- Carries a 60 mm servo on a right-angle gearbox and closes its grease space against dust. Yearly need: 1,500.
- Datum: the gearbox housing's 60 mm square face; distances run toward the motor.
- Housing: boss 45.99 mm across, 10.5 mm high. Bearing outer rings inside it end at 11 mm and are clamped through a 0.5 mm shim, 45 mm outside. Four M4 threads on a 53 mm circle, 11° clockwise of the diagonals seen from the motor.
- Hub, 3,000 rpm: 25 mm land to 15 mm for a 25 x 35 x 5 seal; end at 31 mm; shaft bore's floor at 4 mm.
- Clamp collar: sweeps 40.4 mm across, from 18 mm. Its screw, 12 mm right of the axis at 23.5 mm, is turned from above; a rubber plug closes an 8 mm hole.
- Motor: pilot 50 x 3 mm, shaft 30 mm long, four M5 screws on a 70 mm circle.
- Loads: 10.6 Nm; an estimated 560 N of bearing thrust.
- The other parts weigh 1.83 kg; the limit is 2.3 kg.

Two lengths set the motor face at 35 mm. The 30 mm shaft then stops 1 mm short of the hub's floor, and the 3 mm pilot stops 1 mm short of the hub's end.

The part holds about 65 cm³. In steel that is 0.51 kg, which takes the gearbox past 2.3 kg, so it is 6061 aluminium, black anodised. One 60 mm square section with chamfered corners runs the full length, so it starts as sawn extrusion. The recesses and seal seat are turned concentric to keep motor, seal and hub in line.

The 46 mm recess is 11.5 mm deep: its floor presses the shim on the bearings. The 43 mm room leaves 1.3 mm round the sweeping clamp screw. The motor recess is 4 mm deep, so the pilot never bottoms.

Four M4 screws sit in deep counterbores under the motor's flange. At 2.8 Nm each pulls 2.8/(0.2 x 0.004) = 3,500 N, and at 0.1 friction they hold 4 x 3,500 x 0.1 x 0.0265 = 37 Nm, against 10.6. With their threads off the diagonals, the access hole passes 2 mm from the nearest counterbore.

The part in OpenSCAD (millimetres):

```openscad
// Motor adapter. Heights run toward the motor from the point where the gearbox's two axes meet;
// the housing's square face, the brief's datum, is at SEAM = 36. Seen from the motor, x is right and y is up.

$fn = 192;

FRAME = 60;
HALF = FRAME / 2;
MOUNT_PCD = 70;
CORNER = 4.5;  // chamfer along angle housing and adapter
EDGE = 0.5;  // chamfer on spigots, bores and shaft ends
BREAK = 0.3;  // chamfer at the mouth of the plug's hole
SPIGOT_D = 46;
SHIM_T = 0.5;  // each is picked at assembly by its measured thickness, to 0.01
SCREW_HOLE = 4.5;
SCREW_BORE = 8;
SCREW_PCD = 53;
PAIR_ANGLE = 11;
LONG_ANGLE = 45 - PAIR_ANGLE;
ADAPTER_SEAT = 51;
CORE = 4.2;  // tap drill
TAP_ROOM = 2.5;  // drilled beyond a thread
HUB_BEARING = [20, 42, 12];  // a matched pair of 7004A back to back, preloaded when clamped; load centres 30 apart
BEVEL_BACK = 23;
HUB_COLLAR_D = 25;
SEAM = 36;
MOTOR_FACE = 71;
MOTOR_RECESS_H = 4;
MOTOR_RECESS_D = 50.02;
MOTOR_THREAD = 5;  // servo 60
MOTOR_TAP = 12;
HUB_BEARINGS_END = BEVEL_BACK + 2 * HUB_BEARING[2];
ADAPTER_FLOOR = HUB_BEARINGS_END + SHIM_T;  // clamps the outer rings through the end play shim
SEAL = [HUB_COLLAR_D, 35, 5];  // flush with the clamp room's floor; it comes off with the adapter
SEAL_LEAD = [0.3, 0.8];
CLAMP_ROOM_D = 43;
CLAMP_ROOM_FLOOR = 53;
CLAMP_AT = 59.5;  // the screw, under the plug
CLAMP_OFFSET = 12;
PLUG_HOLE = 8;
eps = 0.01;

// A cylinder on the z axis, between two heights.
module rod(d, z0, z1) {
    translate([0, 0, z0]) cylinder(d = d, h = z1 - z0);
}

// A blind tapped hole down from the origin.
module tapped(d, depth) {
    rotate_extrude() polygon([
        [0, eps],
        [d / 2, eps],
        [d / 2, -depth],
        [CORE / 2, -depth],
        [CORE / 2, -depth - TAP_ROOM],
        [0, -depth - TAP_ROOM - CORE / 2 / tan(70)]
    ]);
}

module four(pcd, angle) {
    for (i = [0:3]) rotate([0, 0, angle + 90 * i]) translate([pcd / 2, 0, 0]) children();
}

module section() {
    hull() {
        square([FRAME, FRAME - 2 * CORNER], center = true);
        square([FRAME - 2 * CORNER, FRAME], center = true);
    }
}

// Spigot bore, seal seat, clamp room and motor recess.
module bore() {
    rotate_extrude() polygon([
        [0, SEAM - eps],
        [SPIGOT_D / 2 + EDGE + eps, SEAM - eps],
        [SPIGOT_D / 2, SEAM + EDGE],
        [SPIGOT_D / 2, ADAPTER_FLOOR],
        [SEAL[1] / 2, ADAPTER_FLOOR],
        [SEAL[1] / 2, CLAMP_ROOM_FLOOR - SEAL_LEAD[1]],
        [SEAL[1] / 2 + SEAL_LEAD[0], CLAMP_ROOM_FLOOR],
        [CLAMP_ROOM_D / 2, CLAMP_ROOM_FLOOR],
        [CLAMP_ROOM_D / 2, MOTOR_FACE - MOTOR_RECESS_H],
        [MOTOR_RECESS_D / 2, MOTOR_FACE - MOTOR_RECESS_H],
        [MOTOR_RECESS_D / 2, MOTOR_FACE - EDGE],
        [MOTOR_RECESS_D / 2 + EDGE + eps, MOTOR_FACE + eps],
        [0, MOTOR_FACE + eps]
    ]);
}

// The hole for the plug, down from the origin.
module plug_hole() {
    rotate_extrude() polygon([
        [0, -HALF],
        [PLUG_HOLE / 2, -HALF],
        [PLUG_HOLE / 2, -BREAK],
        [PLUG_HOLE / 2 + BREAK + eps, eps],
        [0, eps]
    ]);
}

module adapter() {
    difference() {
        translate([0, 0, SEAM]) linear_extrude(MOTOR_FACE - SEAM) section();
        bore();
        four(SCREW_PCD, LONG_ANGLE) {
            rod(SCREW_HOLE, SEAM - eps, ADAPTER_SEAT + eps);
            rod(SCREW_BORE, ADAPTER_SEAT, MOTOR_FACE + eps);
        }
        translate([0, 0, MOTOR_FACE]) four(MOUNT_PCD, 45) tapped(MOTOR_THREAD, MOTOR_TAP);
        translate([CLAMP_OFFSET, HALF, CLAMP_AT]) rotate([-90, 0, 0]) plug_hole();
    }
}

adapter();
```
